- Strut between the front wall and the rear crossbar of an instrument chassis, near its top.
- Distance between the two faces: 205 mm.
- Front: an M3 stud stands 7 mm out of the wall.
- Rear: an M3 screw reaches 7.4 mm past the crossbar.
- Load along the axis: up to 100 N, pushing when a plug goes in and pulling when the case is screwed on.
- The cut-out that the chassis passes leaves 5 mm above the axis.
- It has to be tightened on the stud from the side.
- 3,000 a year, indoors.

Over 205 mm a thin strut could buckle, so I check that first. A 6 mm hexagon in aluminium has a second moment of 78 mm⁴ and buckles at about 1,260 N with hinged ends, far above 100 N. The size is really set by the M3 threads, which leave 1.5 mm of wall at the flats.

Hexagon bar in 6061-T6 comes in this size, so the part is only sawn, drilled, tapped and tumbled. The flats take a 6 mm spanner, and the corners reach 3.5 mm from the axis, inside the 5 mm allowed.

Both ends are alike: drilled 11 mm deep and threaded for 9 mm. Stud and screw enter by 7 and 7.4 mm, so neither bottoms before the faces meet, and the rod can't be fitted the wrong way round.

The part in CadQuery (millimetres):

```python
"""Tie rod."""

import math

import cadquery as cq

STEEL = 1
ALU = 2  # thickness of the rear panel, which stands behind the crossbar
BEZEL_T = 7
PANEL_Y = 225
RAIL_W = 10
ROD_FLATS = 6
ROD_TAP = 9
ROD_DRILL = 11
ROD_L = PANEL_Y - ALU - RAIL_W - BEZEL_T - STEEL

rod = (
    cq.Workplane("XY")
    .polygon(6, ROD_FLATS / math.cos(math.pi / 6))
    .extrude(ROD_L)
    .faces("<Z")
    .workplane()
    .cboreHole(2.5, 3, ROD_TAP, ROD_DRILL)
    .faces(">Z")
    .workplane()
    .cboreHole(2.5, 3, ROD_TAP, ROD_DRILL)
)

result = rod
```
